We need the column of a robot pedestal, built from two identical halves; please design the half. It stands between two horizontal steel plates whose facing sides are 645 mm apart, and is joined permanently to both.

Measured from the vertical axis, the column must stay within a 230 mm radius at the top, because the threads for the robot's bolts go right through the upper plate at 250 mm. At the bottom it may fill a 790 mm circle, because the lower plate's nearest anchor holes lie at 416 mm and take washers 37 mm wide. A wide foot is welcome.

The robot's worst moment is 10.5 kN m at the top and 14 kN m at the floor, from any side, with 4.1 kN m of twist. Indoor use. Pedestals are made to order: 3,000 halves a year if every robot gets one.

A tapered column uses the room at both ends. A round cone would need rolling, while a six-sided one comes off a press brake. I make it 684 mm across flats below and 335 above, from 8 mm S235, laser-cut flat and folded three times by 57.7° on a 12 mm inner radius.

Each half has two whole faces and two half faces. The seams therefore run down the middle of flat faces, where a butt weld is easy to reach, and one blank serves both sides.

The top is the weakest section. Taken as a thin tube of 163 mm radius, it bends at 10.5 × 10⁶ / (π × 163² × 8) = 16 MPa, so the thickness goes into stiffness and sound welds.

The ends are cut square to the sloping sheet. The inner edge stands on the lower plate and leaves a 2 mm groove outside for the weld. One face has a 50 mm hole.

CAD program (build123d, mm):

```python
"""Column half."""

import math
from functools import cache
from build123d import *

def polar(radius, angle, centre=(0, 0)):
    return centre[0] + radius * math.cos(math.radians(angle)), centre[1] + radius * math.sin(math.radians(angle))


def rect(u0, u1, v0, v1, r=0):
    return [(u0, v0, r), (u1, v0, r), (u1, v1, r), (u0, v1, r)]


PEDESTAL = 690
FOOT_T = 20
TOP_T = 25
COLUMN_FLATS = (342, 167)  # from the axis to a face, below and above
COLUMN_T, COLUMN_BEND = 8, 12
COLUMN_HOLE, COLUMN_HOLE_AT = 50, (-32, 218)


def corners_of(outline):
    """For each corner (u, v, radius): where its arc begins, its middle and its end, or just the sharp corner."""
    out = []
    for before, here, after in zip(outline[-1:] + outline[:-1], outline, outline[1:] + outline[:1]):
        p, r = Vector(here[:2]), here[2] if len(here) > 2 else 0
        a, b = (Vector(before[:2]) - p).normalized(), (Vector(after[:2]) - p).normalized()
        half = math.radians(a.get_angle(b)) / 2
        out.append([p + a * (r / math.tan(half)), p + (a + b).normalized() * (r / math.sin(half) - r), p + b * (r / math.tan(half))] if r else [p])
    return out


def sketch_of(outline, plane=Plane.XY):
    corners = corners_of(outline)
    with BuildSketch(plane) as sketch:
        with BuildLine():
            for here, after in zip(corners, corners[1:] + corners[:1]):
                if len(here) == 3:
                    ThreePointArc(*here)
                if (here[-1] - after[0]).length > 1e-6:
                    Line(here[-1], after[0])
        make_face()
    return sketch.sketch


COLUMN_HEIGHT, BEND_RELIEF = PEDESTAL - TOP_T - FOOT_T, 0.8
COLUMN_LEAN = math.atan((COLUMN_FLATS[0] - COLUMN_FLATS[1]) / COLUMN_HEIGHT)
COLUMN_SLANT = (COLUMN_HEIGHT - COLUMN_T * math.sin(COLUMN_LEAN)) / math.cos(COLUMN_LEAN)
COLUMN_FOLD = 2 * math.degrees(math.asin(math.cos(COLUMN_LEAN) / 2))
COLUMN_HALVES = [(COLUMN_FLATS[0] - (COLUMN_T + COLUMN_BEND) * math.cos(COLUMN_LEAN) - up * math.sin(COLUMN_LEAN)) * math.tan(math.pi / 6)
                 for up in (0, COLUMN_SLANT)]  # half a flat face, below and above


def column_face(angle):
    """The outside of a face of the column: x along its foot, y up its slope."""
    origin = (*polar(COLUMN_FLATS[0], angle), COLUMN_T * math.sin(COLUMN_LEAN))
    return Plane(origin, x_dir=(*polar(1, angle + 90), 0), z_dir=(*polar(math.cos(COLUMN_LEAN), angle), math.sin(COLUMN_LEAN)))


@cache
def make_column_half():
    low, high = COLUMN_HALVES
    with BuildPart() as part:
        for angle, left, right in ((-30, 0, 1), (30, -1, 1), (90, -1, 1), (150, -1, 0)):
            face = column_face(angle)
            flat = sketch_of([(left * low, 0), (right * low, 0), (right * high, COLUMN_SLANT), (left * high, COLUMN_SLANT)], face)
            extrude(flat, COLUMN_T, dir=-face.z_dir)
            if right:
                foot, head = face.from_local_coords((low, 0)), face.from_local_coords((high, COLUMN_SLANT))
                edge = sketch_of(rect(-COLUMN_T, 0, 0, (head - foot).length - BEND_RELIEF), Plane(foot, x_dir=face.z_dir, z_dir=face.z_dir.cross(head - foot)))
                revolve(edge.face(), Axis(foot - face.z_dir * (COLUMN_T + COLUMN_BEND), head - foot), COLUMN_FOLD)
        with Locations(column_face(30).location * Pos(*COLUMN_HOLE_AT)):
            Hole(COLUMN_HOLE / 2, COLUMN_T)
    return part.part


result = make_column_half()
```
